Air leaves a robot vacuum's dust bin through a window in its rear wall, 92 x 28 mm with 3 mm corners. Leaks there cost suction, so we need a seal. The same piece should serve on both sides of the wall.

Datum is the window's centre.
- Inside, a filter cartridge of 100 x 38 mm stands 2.1 mm from the wall, which leans 0.6° against it. Its centre is level with the window's within 0.1 mm.
- Outside, the bin's well has a matching window, about 2.2 mm away. The bin slides down into the well, so this face rubs each time it is emptied.

The pressure difference is up to 5,000 Pa, in dusty air. Owners must be able to push the bin in with little effort. Two pieces go into each robot, which makes 120,000 a year.

The gaps are 2.1 mm inside and 2.2 mm outside and vary with the mouldings, so the seal must be soft and have travel. Foam 3 mm thick is squeezed by 30 % inside and 27 % outside, which closes small errors and still lets the bin slide in easily.

The piece is a frame. Its opening equals the window, 92 x 28 mm, so it doesn't throttle the air. The band is 3.5 mm wide all round, which makes it 99 x 35 mm outside. That stays within the filter's 100 x 38 mm face, so the whole band is backed on the inner side too.

Suction pulls the band inward with only 0.005 × 2.2 = 0.01 N per millimetre of edge, so a bonded face holds it easily.

It is die-cut from sheet. The frame is symmetrical, so it fits either side of the wall and either way up, and one tool makes both.

The model, in CadQuery:

```python
"""Bin gasket. Flat, as it is cut: y points up the wall, and the window's centre lies at (0, 55)."""

import cadquery as cq

FOAM = 3
AIR_WINDOW = (-46, 46, 41, 69)  # from and to, along x and then along y
BIN_GASKET_W = 3.5


def block(x0, x1, y0, y1, radius, grow=0):
    return (
        cq.Workplane("XY", origin=((x0 + x1) / 2, (y0 + y1) / 2, 0))
        .rect(x1 - x0 + 2 * grow, y1 - y0 + 2 * grow)
        .extrude(FOAM)
        .edges("|Z")
        .fillet(radius + grow)
    )


gasket = block(*AIR_WINDOW, 3, BIN_GASKET_W).cut(block(*AIR_WINDOW, 3))

result = gasket
```
